A drone's camera turns inside a 69 mm ball made in two halves. This is the half with the tilt motor and the window.

Datum: ball centre; x to the right, y to the rear, z up.

- Tilt motor: 28 mm across, axis along x, from x = 15.5 to 29.5. Its inner face turns the ball and has four M2.5 threads on a 19 mm circle. The leads come in through its 5 mm hollow shaft.
- The support arm begins at x = 29.5: a 32 mm disc, and a 20 mm wide bar toward the rear.
- Tilt: 25 degrees up to 90 down, stopped just beyond against that bar.
- The other half carries the camera and meets this one at x = −17, with two 2.2 mm tapping screws at z = ±24.5.
- The camera reaches x = 11. It looks forward through a glass disc, 20 x 1.5 mm.
- Rain and dust. 60 a year.

The half ball holds a motor seat, a window seat, screw posts and stops, so I print it in PA12 with a 2 mm wall.

The motor is sunk into the ball, which keeps the support arm close. Its cup is 29 mm inside and ends in a 2.5 mm floor at x = 13, 2 mm short of the camera. Four screws pass the floor, and a 6 mm hole lets the leads in.

The right side is cut flat at x = 28.5, 1 mm from the arm. On it stands a curved lug, 4.5 mm high, just outside the arm's disc. It spans 161 degrees, and its two ends meet the bar about 5 degrees past each end of the tilt range.

In front, a second flat has a 20.2 mm recess, 1.5 mm deep, so the glass lies flush; a 17 mm opening leaves a ledge to bond it on. Two 7 mm posts with 1.8 mm pilots take the other half's screws.

Unsealed, the ball would not keep out rain and dust: the seam is a plain butt joint, the motor's hollow shaft opens into the ball through the 6 mm hole, and water that runs in round the motor can reach the four screw holes. So I put neutral-cure silicone under the motor screws' heads and fill the 6 mm hole with it round the leads, but not the shaft, where they twist. This is done from inside and left to cure before the halves are closed, with enough slack in the leads to hold the camera's half aside; the slack then lies in the ball, above the camera. Last, the seam and the post ends get a 1 mm bead, and the halves are screwed together while it is wet. The camera's two M2 screws enter the other half from outside, so I ask its designer for the same silicone under their heads.

CAD program (CadQuery, mm):

```python
"""Ball shell. The tilt motor lies in a cup in its right side. Silicone seals the seam, the motor screws and the hole round the leads."""

from math import cos, radians, sin
import cadquery as cq

CLEAR = {2: 2.4, 2.5: 2.9, 3: 3.4, 4: 4.5}  # ISO 273 medium
BALL_D = 69
BALL_WALL = 2
BALL_SEAM = -17
BALL_FLAT = 28.5
WINDOW_Y = -32.5
GLASS_D = 20
GLASS_T = 1.5
WAY_D = 6
SERVO_D = 28
SERVO_H = 14
SERVO_PCD = 19
TILT_X = 29.5
YOKE_T = 4.5
TILT_LUG = (67, 228)
BALL_SPOTS = [(0, -24.5), (0, 24.5)]


def sector(plane, inside, outside, start, end):
    """The part of a ring between two angles."""
    def at(d, angle):
        return (d / 2 * cos(radians(angle)), d / 2 * sin(radians(angle)))

    middle = (start + end) / 2
    return (
        plane.moveTo(*at(inside, start))
        .lineTo(*at(outside, start))
        .threePointArc(at(outside, middle), at(outside, end))
        .lineTo(*at(inside, end))
        .threePointArc(at(inside, middle), at(inside, start))
        .close()
    )


TILT_FACE = TILT_X - SERVO_H

right = cq.Workplane("YZ", origin=(BALL_FLAT, 0, 0))
front = cq.Workplane("XZ", origin=(0, WINDOW_Y, 0))
seam = cq.Workplane("YZ", origin=(BALL_SEAM, 0, 0))
cup_floor = cq.Workplane("YZ", origin=(TILT_FACE, 0, 0))

# The window boss runs out through the wall and is trimmed with the ball
window_boss = front.workplane(offset=-4.5).circle((GLASS_D + 3) / 2).extrude(6)
trim = cq.Workplane("XY", origin=(BALL_SEAM, WINDOW_Y, -BALL_D)).box(
    BALL_FLAT - BALL_SEAM, 2 * BALL_D, 2 * BALL_D, centered=False
)

part = (
    cq.Workplane("YZ")
    .sphere(BALL_D / 2)
    .cut(cq.Workplane("YZ").sphere(BALL_D / 2 - BALL_WALL))
    .union(right.circle((SERVO_D + 5) / 2).extrude(TILT_FACE - 2.5 - BALL_FLAT))
    .union(right.circle(38 / 2).extrude(-2))
    .union(window_boss)
    .union(seam.pushPoints(BALL_SPOTS).circle(7 / 2).extrude(36))
    .intersect(trim)
)

part = (
    part.union(sector(right, SERVO_D + 5, SERVO_D + 10, *TILT_LUG).extrude(YOKE_T))
    .cut(right.circle((SERVO_D + 1) / 2).extrude(TILT_FACE - BALL_FLAT))
    .cut(cup_floor.polarArray(SERVO_PCD / 2, 45, 360, 4).circle(CLEAR[2.5] / 2).extrude(-2.5))
    .cut(cup_floor.circle(WAY_D / 2).extrude(-2.5))
    .cut(front.circle((GLASS_D + 0.2) / 2).extrude(-GLASS_T))
    .cut(front.circle((GLASS_D - 3) / 2).extrude(-5))
    .cut(seam.pushPoints(BALL_SPOTS).circle(1.8 / 2).extrude(7))
)

result = part
```
